This conductor takes 100 A from the hinge contact of an outdoor fuse cutout to the line lug. Its inner end lies on the contact leaf, under four M6 screws spaced 26 mm lengthwise and 23 mm across; the centre of that pattern is the datum. The leaf turns up 24 mm inward of it. Bracket cheeks 50 mm apart enclose this end and stop 26 mm outward of the datum. The outer end lies on an iron arm, centred 23 mm to the left as one looks outward, and sloping down 11° outward. Two M6 bolts hold it there with the lug on top, 50 and 72 mm outward and 14 and 18.5 mm below the datum. A rib 12 mm wide on the middle plane, starting 44 mm outward, catches the falling fuse tube and must stay uncovered. The bolts pass the conductor's 500 N pull into the arm. We buy 2,000 a year.

Two bolted ends at different heights, one of them off to the side, have to be joined without a further joint in the current path. One piece of 2 mm copper does it, laser cut and bent. At 2,000 a year this avoids a die.

The outer strip is 30 mm wide, so it carries 100 / (30 × 2) = 1.7 A/mm². Its inner edge stays 8 mm from the middle plane, 2 mm clear of the rib, so the falling tube strikes iron and not the terminal.

The inner end is a plate 46 mm wide, 2 mm clear of each cheek, and it spreads the screws' clamping over the contact leaf. Strip and plate overlap by only 15 mm, because the cheek stands in the way of the rest. This neck carries 100 / (15 × 2) = 3.3 A/mm², which I accept over so short a length.

Two bends with 2 mm inside radius take the strip down 12 mm to the arm. Beside the neck, the cheek would let the other 15 mm of the strip's width run only 2 mm past the upper bend, where a press brake needs a leg of about 8 mm. So they end where that bend begins, which leaves them 12 mm past the lower one. The neck runs through the upper bend and is about 8 mm long, which is still short enough for 3.3 A/mm².

CAD program (FreeCAD, mm):

```python
"""Lower terminal.

The origin is the axis on which the fuse tube swings. The datum, the centre of the four screws
at the plate's underside, is at (16, 0, -59.2); outward is -x and up is +z.
"""

import math

import FreeCAD as App
import Part
from FreeCAD import Vector

RAIL_H = 36
POST_X, POST_H = 298, 432
ARM_DROOP = 11
ARM_HOLES = (15, 38)
HINGE_ARM_AT, LOWER_Y = (33, 2.5), 23  # the lower terminal lies to one side, clear of the falling tube
PAD_X = 2
PAD_H = 9
PAD_PITCH = (26, 23)
STRIP_W, STRIP_T, STRIP_END, STRIP_KNEE = 30, 2, 56, -14  # the terminals take M6 lugs; 1.7 A/mm2 at 100 A, 3.3 in the lower one's neck
HINGE_X = -312
HINGE_Z = 541
BRACKET_T = 3
FLOOR_X = (-10, 39)
LEAF_T = 0.8
BACKING_T = 1
LEAF_W = 44
CLEAR = {6: 6.6, 8: 9, 10: 11}
TOP_Z = RAIL_H + POST_H
PAD_Z = TOP_Z + PAD_H - HINGE_Z
LEAF_Z = PAD_Z + BRACKET_T + BACKING_T
STRIP_Z = LEAF_Z + LEAF_T
CORNERS = ((1, 1), (-1, 1), (-1, -1), (1, -1))
PAD_HOLES = [(i * PAD_PITCH[0] / 2 - PAD_X, j * PAD_PITCH[1] / 2) for i, j in CORNERS]
HINGE_HOLES = [(-x - POST_X - HINGE_X, y) for x, y in PAD_HOLES]

HINGE = App.Placement(Vector(HINGE_X, 0, HINGE_Z), App.Rotation())
HINGE_CAP = App.Placement(Vector(-POST_X, 0, TOP_Z), App.Rotation(Vector(0, 0, 1), 180))
HINGE_ARM = App.Placement(Vector(HINGE_ARM_AT[0], LOWER_Y, HINGE_ARM_AT[1]), App.Rotation(Vector(0, 1, 0), ARM_DROOP))


def band(points, thickness, near_radii, far_radii):
    """Section of a bent strip that has one face on the points."""
    directions = [(b - a).normalize() for a, b in zip(points, points[1:])]
    normals = [Vector(-d.z, 0, d.x) for d in directions]
    far = [points[0] + normals[0] * thickness]
    for point, m, n in zip(points[1:-1], normals, normals[1:]):
        far.append(point + (m + n) * (thickness / (1 + m.dot(n))))
    far.append(points[-1] + normals[-1] * thickness)
    near_side = list(zip(points, (0, *near_radii, 0)))
    far_side = list(zip(far, (0, *far_radii, 0)))
    return outline(near_side + far_side[::-1])


def outline(corners):
    """Polygon of corners (point, radius), the first of them sharp (radius 0)."""
    edges = []
    first = last = corners[0][0]
    for i, (point, radius) in enumerate(corners[1:], 1):
        if radius == 0:
            edges.append(Part.makeLine(last, point))
            last = point
            continue
        before = (corners[i - 1][0] - point).normalize()
        after = (corners[(i + 1) % len(corners)][0] - point).normalize()
        half = before.getAngle(after) / 2
        start = point + before * (radius / math.tan(half))
        middle = point + (before + after).normalize() * (radius / math.sin(half) - radius)
        end = point + after * (radius / math.tan(half))
        edges.append(Part.makeLine(last, start))
        edges.append(Part.Arc(start, middle, end).toShape())
        last = end
    edges.append(Part.makeLine(last, first))
    return Part.Face(Part.Wire(edges))


arm = HINGE.inverse() * HINGE_CAP * HINGE_ARM
front, back = FLOOR_X
path = [arm.multVec(Vector(x, 0, 0)) for x in (STRIP_END, 4)]
path += [Vector(x, -LOWER_Y, STRIP_Z) for x in (STRIP_KNEE, front - 1)]
inner, outer = STRIP_W / 2 - LOWER_Y, LEAF_W / 2 + 1

section = band(path, STRIP_T, (2 * STRIP_T, STRIP_T), (STRIP_T, 2 * STRIP_T))
strip = section.translated(Vector(0, -STRIP_W / 2, 0)).extrude(Vector(0, STRIP_W, 0))

# Beside the neck the strip ends where the upper bend begins; the cheek leaves no room for a leg that can be bent
slope = (path[2] - path[1]).normalize()
bend = path[2] - slope * (STRIP_T * math.tan(slope.getAngle(Vector(1, 0, 0)) / 2))
across = Vector(-slope.z, 0, slope.x) * (STRIP_W / 2)
offcut = outline([
    (bend - across, 0),
    (bend + across, 0),
    (bend + across + slope * STRIP_W, 0),
    (bend - across + slope * STRIP_W, 0),
])
strip = strip.cut(offcut.translated(Vector(0, LOWER_Y - outer, 0)).extrude(Vector(0, -STRIP_W, 0)))

plate = outline([
    (Vector(front - 1, inner, STRIP_Z), 0),
    (Vector(front - 1, -outer, STRIP_Z), 0),
    (Vector(back - 2, -outer, STRIP_Z), 2),
    (Vector(back - 2, outer, STRIP_Z), 2),
    (Vector(front + 2, outer, STRIP_Z), 2),
    (Vector(front + 2, inner, STRIP_Z), 2),
]).extrude(Vector(0, 0, STRIP_T))

terminal = strip.fuse(plate).removeSplitter()

up = Vector(0, 0, 1)
holes = [Part.makeCylinder(CLEAR[6] / 2, STRIP_T + 2, Vector(x, y, STRIP_Z - 1), up) for x, y in HINGE_HOLES]
holes += [
    Part.makeCylinder(CLEAR[6] / 2, STRIP_T + 2, arm.multVec(Vector(x, 0, -1)), arm.Rotation.multVec(up))
    for x in ARM_HOLES
]

result = terminal.cut(holes)
Part.show(result)
```
